The longest finger of a powered hand has its servo far back in the palm, and a push link has to reach it past another servo. Side view, x forward, z toward the palm, from a point 4.5 mm under the knuckle:
- Finger pin, 2 mm: from x −5.5, z −5.0 (open) to x 9.5, z −1.0 (curled 90°), in a slot 2 mm wide.
- Servo shaft: x −65, z −17. Its 9 mm horn turns from 165° to 45°, counted from +x toward +z, and carries a 3 mm shoulder screw.
- In the way: a servo case with its top at z −11, from x −51 to −28; and a fixed lug of 2.3 mm radius at x 4.4, z 0.55.
- Push at stall: 156 N with the finger open.
- Quantity: 50 a year.

A straight bar between pins 68.9 mm apart would run into the servo case when the finger is open, and into the lug when it is curled. Two bends solve both. Between x −60 and −10.4 the link runs level at z −8.9, so its lower edge passes 0.3 mm above the case. The front bend dips it under the lug.

It is cut from 1.5 mm stainless 304 by laser, with both holes reamed. The bar is about 3.6 mm wide, since the case leaves no room below.

Buckling sideways would take about 400 N, well over 156. Bending is the tight point: the rear bend lies 3.8 mm off the line of the eyes, which makes about 210 MPa at full stall, roughly the yield of annealed sheet. At half of stall, where the servo should work, it is half of that.

The model, in CadQuery:

```python
"""Middle link, laid flat: y here is the side view's z, and z runs through the sheet."""

import math
import cadquery as cq

PIN_FREE = 2.1
AXLE_FREE = 3.1
SHEET = 1.5
LINK_WIDTH = 3.6
LINK_BEND = 3
LINK_EYE = 2.4
HORN_EYE = 2.9
HORN = 8
LONG_HORN = 9
KNUCKLE = (0, 4.5)
CRANK = (11, 240)
SHORT_DRIVE = dict(shaft=(-19, -17), horn=(HORN, 191), head_posts=False, bends=[(-8.2, -8.2, LINK_WIDTH)], leg=10)
DRIVES = {"index": dict(SHORT_DRIVE, side=1),
          "middle": dict(shaft=(-65, -17), horn=(LONG_HORN, 165), head_posts=True, bends=[(-10.4, -8.9, 3.5), (-60, -8.9, 3.6)], leg=6.6, side=1),
          "ring": dict(shaft=(-43, -2.7), horn=(HORN, 151), head_posts=True, bends=[(-8.6, -8.4, 4.5), (-40.2, -7.8, 5.3)], leg=10, side=1),
          "little": dict(SHORT_DRIVE, side=-1)}


def polar(centre, radius, angle):
    return (centre[0] + radius * math.cos(math.radians(angle)), centre[1] + radius * math.sin(math.radians(angle)))


CRANK_PIN = polar(KNUCKLE, *CRANK)


def horn_pin(name):
    return polar(DRIVES[name]["shaft"], *DRIVES[name]["horn"])


pin = CRANK_PIN
bends = DRIVES["middle"]["bends"]
horn = horn_pin("middle")

points, widths = [cq.Vector(*p[:2]) for p in (pin, *bends, horn)], [LINK_WIDTH, *(bend[2] for bend in bends), LINK_WIDTH]
normals = [cq.Vector(a.y - b.y, b.x - a.x).normalized() for a, b in zip(points, points[1:])]
halves = [(m + n) * (w / 2 / (1 + m.dot(n))) for w, m, n in zip(widths, normals[:1] + normals, normals + normals[-1:])]
upper = [p + h for p, h in zip(points, halves)]
lower = [p - h for p, h in zip(points, halves)]

# the strip, rounded at its bends but not at its ends
link = (
    cq.Workplane("XY")
    .polyline([(p.x, p.y) for p in upper + lower[::-1]])
    .close()
    .extrude(SHEET)
    .edges("|Z")
    .edges(cq.selectors.BoxSelector((horn[0] + LINK_EYE, -50, -1), (pin[0] - LINK_EYE, 50, SHEET + 1)))
    .fillet(LINK_BEND)
)

# an eye at each end
for centre, eye, d in ((pin, LINK_EYE, PIN_FREE), (horn, HORN_EYE, AXLE_FREE)):
    link = link.union(cq.Workplane("XY").center(*centre).circle(eye).extrude(SHEET))
    link = link.cut(cq.Workplane("XY").center(*centre).circle(d / 2).extrude(SHEET))

result = link
```
